As the crawler's drive chain wears, its upper run sags. Your part takes up at least 1 mm of chain length, and is reset with a hand tool without taking anything off.

Datum: the side plate's outer face, midway between the two axles, on the line through their centres. The axles are 120.65 mm apart. The chain's runs lie 12.27 mm above and below that line. Its plates are 6 mm high, and it lies 4 to 12 mm out from the face. An M4 thread enters the plate 4.9 mm above the line. Its screw presses through a disc spring and an 8 mm washer with 210 N; these take 3.2 mm of height. The 85 mm tyres stand further out and leave a gap of 35 mm between them, in front of the thread.

It runs dry in dust, from −10 to 45 °C. 200 a year.

A round piece with its hole off centre does this with one screw: loosen, turn, tighten. Acetal lets the chain slide dry. It is turned from rod, and the hole is drilled in a jig.

Between the runs there are 18.5 mm, so the diameter is 18. It is 12 mm long, which carries the chain's full width. The screw is reached through the gap between the tyres.

The 4.5 mm hole lies 4.5 mm off centre. At its lowest the guide just touches the upper run. Half a turn lifts that by 9 mm, which takes up 2 × (√(60.3² + 9²) − 60.3) = 1.3 mm.

A larger throw would push the washer over the rim: at 4.5 its edge is 0.1 mm inside the chamfer. It presses on 34 mm² with 210 N, or 6 MPa. Acetal creeps under that, and the disc spring follows it.

CAD program (CadQuery, mm):

```python
"""Chain guide. Turned about its screw, it lifts the chain's upper run by up to twice its throw.

The origin is on the guide's own axis, not at the brief's datum. z = 0 lies on the side plate's outer face and +z points away from it; with the guide at its lowest, -x is up."""

import cadquery as cq

CLEAR = {2: 2.4, 3: 3.4, 4: 4.5}  # clearance holes
GUIDE_D, GUIDE_L, GUIDE_THROW = 18, 12, 4.5
LEAD_IN = 0.4

guide = (
    cq.Workplane("XY")
    .circle(GUIDE_D / 2)
    .extrude(GUIDE_L)
    .faces(">Z")
    .edges()
    .chamfer(LEAD_IN)
    .faces(">Z")
    .workplane(origin=(0, 0, GUIDE_L))
    .pushPoints([(-GUIDE_THROW, 0)])
    .hole(CLEAR[4])
)

result = guide
```
